One a year: the plate that carries the wearer's left foot and hangs from the ankle shaft outside it. Datum is the ankle axis, with u outward, y back and z up.

The shaft's flange, 58 mm across, faces inward at u −20.1. It has six M5 screws on a 45 mm circle and two 6 mm dowels on that circle, straight ahead and behind. The floor is at z −105, and 8 mm of sole must fit under the plate. The shoe's centre is at u −77, toed out 6°. At 40 mm above the floor its outer side runs from u −28, 20 mm ahead of the ankle, to u −17, 86 mm ahead. Four M5 screws from below hold the shoe at 16 mm each side of its centreline, 52 mm ahead of its centre and 4 mm behind. A sensor film 22 × 140 mm lies on the plate, centred 31 mm ahead.

The plate may carry 1,250 N anywhere from 110 mm ahead to 50 mm behind the ankle. Expect sweat. Weight at the foot counts most.

One bent plate does the job of sole, neck and upright with no joint under the heel. Titanium grade 2 resists sweat and is much lighter than steel. I take 8 mm, laser-cut and bent cold through 90° over a 20 mm radius. The outer skin stretches 4 / 24 = 17%, inside the 20% this grade allows. The holes are made after bending, so they sit true to the ankle.

The sole part runs from 112 mm ahead to 50 behind, enough for the film. It leaves the shoe by a neck 112 mm wide. The upright spreads forward, towards the toe load, and narrows to a 29 mm radius round the flange.

The load stands 67 mm from the upright's middle: 84 N m. Just under the flange the upright is about 65 mm wide, which gives 121 MPa. A toe load adds twist, and I estimate 175 MPa in all, against the 275 MPa at which this grade yields. That is to be tested. The four shoe screws are countersunk from below, clear of the floor.

At the brief's shoe centre, u −77, the upright would not clear the shoe. Its inner face is at u −28.1, so it would cut 7 mm into the shoe's side at 60 mm ahead of the ankle and 11 mm at the neck's front edge, and press on the wearer's foot. A neck that ended 20 mm ahead, where the shoe still clears it, would be only 46 mm wide: a toe load would twist it with 141 N m, or 160 MPa of shear, at which this grade yields. So the sole part and its four screws sit 14 mm further in, for a shoe centre at u −91, and the upright clears the shoe's side by 3 mm. The longer neck adds about 57 g.

This departs from the brief, so I ask the lead engineer to move the shoe's centre to u −91, and the right shoe's by as much, before the plate is made. The shoes then stand 28 mm closer together, about 60 mm apart.

CAD program (build123d, mm):

```python
"""Left footplate."""

import functools
import math
from build123d import *

ANKLE_Z = 105
CLEAR = {3: 3.4, 4: 4.5, 5: 5.5, 6: 6.6, 8: 9}  # ISO 273 medium
SUNK_HEAD = 2.24  # ISO 10642, in diameters
DOWEL_TIGHT = 5.98
ANKLE_BUSH = (25, 28, 35, 7, 1.5)
SHANK_IN = -12
AXLE_FLANGE_D = 58
AXLE_FLANGE_T = 5
AXLE_SHOULDER_T = 1.5
AXLE_PCD = 45
UPRIGHT_U = SHANK_IN - ANKLE_BUSH[4] - 0.1 - AXLE_SHOULDER_T - AXLE_FLANGE_T
FOOTPLATE_T, FOOTPLATE_R, FOOTPLATE_NECK, FOOTPLATE_TOP_R = 8, 20, (-86, 26), AXLE_FLANGE_D / 2  # titanium grade 2 bends cold over 2.5 thicknesses
FOOTPLATE_TOE = -112
FOOTPLATE_HEEL = 50
FOOTPLATE_CROTCH = 10
FOOTPLATE_PLAN = [(8, FOOTPLATE_HEEL), (-24, FOOTPLATE_HEEL), (-27, 10), (-20, -50), (-4, FOOTPLATE_TOE), (26, FOOTPLATE_TOE), (26, FOOTPLATE_NECK[0])]  # from the shoe's middle
FOOTPLATE_SCREWS = [(x, y) for x in (-16, 16) for y in (-52, 4)]
SHOE_U = -91  # 14 further in than the brief's -77, so that the upright clears the shoe
TOE_OUT = 6
OUTSOLE_T = 8
HANG = (Align.CENTER, Align.CENTER, Align.MAX)
X, Y, Z = Vector(1, 0, 0), Vector(0, 1, 0), Vector(0, 0, 1)


def at(point, z=Z, x=None):
    """A place whose z points the given way."""
    return Plane(point, x_dir=x, z_dir=z).location


def polar(radius, degrees):
    return radius * math.cos(math.radians(degrees)), radius * math.sin(math.radians(degrees))


def bolt_circle(pcd, count, first=None):
    """Evenly spaced points, which straddle the x axis unless the first angle is given."""
    return [polar(pcd / 2, (180 / count if first is None else first) + 360 * k / count) for k in range(count)]


def on_z(points, z, way=1):
    return [at((x, y, z), Z * way, X) for x, y in points]


def on_x(points, x, way=1):
    return [at((x, y, z), X * way, Y) for y, z in points]


def drill(places, d, depth):
    with Locations(*places):
        Cylinder(d / 2, depth, align=HANG, mode=Mode.SUBTRACT)


def countersink(places, d, depth):
    drill(places, CLEAR[d], depth)
    with Locations(*places):
        Cone(d / 2, SUNK_HEAD * d / 2, (SUNK_HEAD - 1) * d / 2, align=HANG, mode=Mode.SUBTRACT)


def outline(plane, points, radii=None):
    """A polygon on a plane; radii rounds the corners with those numbers."""
    with BuildSketch(plane) as face:
        with BuildLine():
            Polyline(*points, close=True)
        make_face()
        for k, radius in (radii or {}).items():
            fillet(face.vertices().sort_by_distance((*points[k], 0))[0], radius)
    return face.sketch


def sector(inner, outer, start, end):
    with BuildSketch() as face:
        with BuildLine():
            CenterArc((0, 0), inner, start, end - start)
            CenterArc((0, 0), outer, start, end - start)
            for angle in (start, end):
                Line(polar(inner, angle), polar(outer, angle))
        make_face()
    return face.sketch


def across(y):
    """The upright plane across the foot at y; it faces forward, toward -y."""
    return Plane.XZ.offset(-y)


AXLE_SCREWS, AXLE_DOWELS = bolt_circle(AXLE_PCD, 6), bolt_circle(AXLE_PCD, 2, 0)
SHOE_PLACE = Pos(SHOE_U, 0, -ANKLE_Z) * Rot(0, 0, TOE_OUT)
FOOTPLATE_Z = OUTSOLE_T - ANKLE_Z
FOOTPLATE_BEND_U = UPRIGHT_U - FOOTPLATE_T - FOOTPLATE_R


def footplate_sole(grow=0, reach=0):
    """The part of the left footplate that lies in the shoe, with the neck that leaves it."""
    plan = [(SHOE_U + x, y) for x, y in FOOTPLATE_PLAN] + [(reach, y) for y in FOOTPLATE_NECK] + [(SHOE_U + FOOTPLATE_PLAN[-1][0], FOOTPLATE_NECK[1])]
    with BuildSketch() as sole:
        add(outline(Plane.XY, plan, {0: 12, 1: 12, 2: 100, 3: 60, 4: 12, 5: 12, 6: FOOTPLATE_CROTCH, 9: 16}))
        if grow:
            offset(amount=grow)
    return sole.sketch


def footplate_upright():
    """Its side view, from the bend up round the ankle. It spreads forward, toward the load at toe-off, and stays low beside the ball of the foot."""
    bottom, (front, rear) = FOOTPLATE_Z + FOOTPLATE_T + FOOTPLATE_R, FOOTPLATE_NECK
    with BuildSketch() as side:
        add(outline(Plane.XY, [(front, bottom + 2), (front, bottom), (rear, bottom), (FOOTPLATE_TOP_R, 0), polar(FOOTPLATE_TOP_R, 160), (front / 2 - 2, bottom + 10)], {5: 60}))
        Circle(FOOTPLATE_TOP_R)
    return side.sketch


def footplate_bend(grow=0, thick=FOOTPLATE_T):
    """The bend of the neck; the radii of the sole run out before it."""
    section = across(FOOTPLATE_TOE) * Pos(FOOTPLATE_BEND_U, FOOTPLATE_Z + FOOTPLATE_T + FOOTPLATE_R) * sector(FOOTPLATE_R - grow, FOOTPLATE_R + thick, -90, 0)
    with BuildPart() as bend:
        extrude(section, FOOTPLATE_HEEL - FOOTPLATE_TOE, Y)
        extrude(footplate_sole(grow), ANKLE_Z, -Z, mode=Mode.INTERSECT)
    return bend.part


@functools.cache
def make_left_footplate():
    with BuildPart() as plate:
        extrude(Plane.XY.offset(FOOTPLATE_Z) * footplate_sole(), FOOTPLATE_T, Z)
        split(bisect_by=Plane.YZ.offset(FOOTPLATE_BEND_U), keep=Keep.BOTTOM)
        add(footplate_bend())
        extrude(Plane.YZ.offset(UPRIGHT_U) * footplate_upright(), FOOTPLATE_T, -X)
        drill(on_x(AXLE_SCREWS, UPRIGHT_U), 5, FOOTPLATE_T)
        drill(on_x(AXLE_DOWELS, UPRIGHT_U), DOWEL_TIGHT, FOOTPLATE_T)
        countersink([SHOE_PLACE * p for p in on_z(FOOTPLATE_SCREWS, OUTSOLE_T, -1)], 5, FOOTPLATE_T)
    return plate.part


result = make_left_footplate()
```
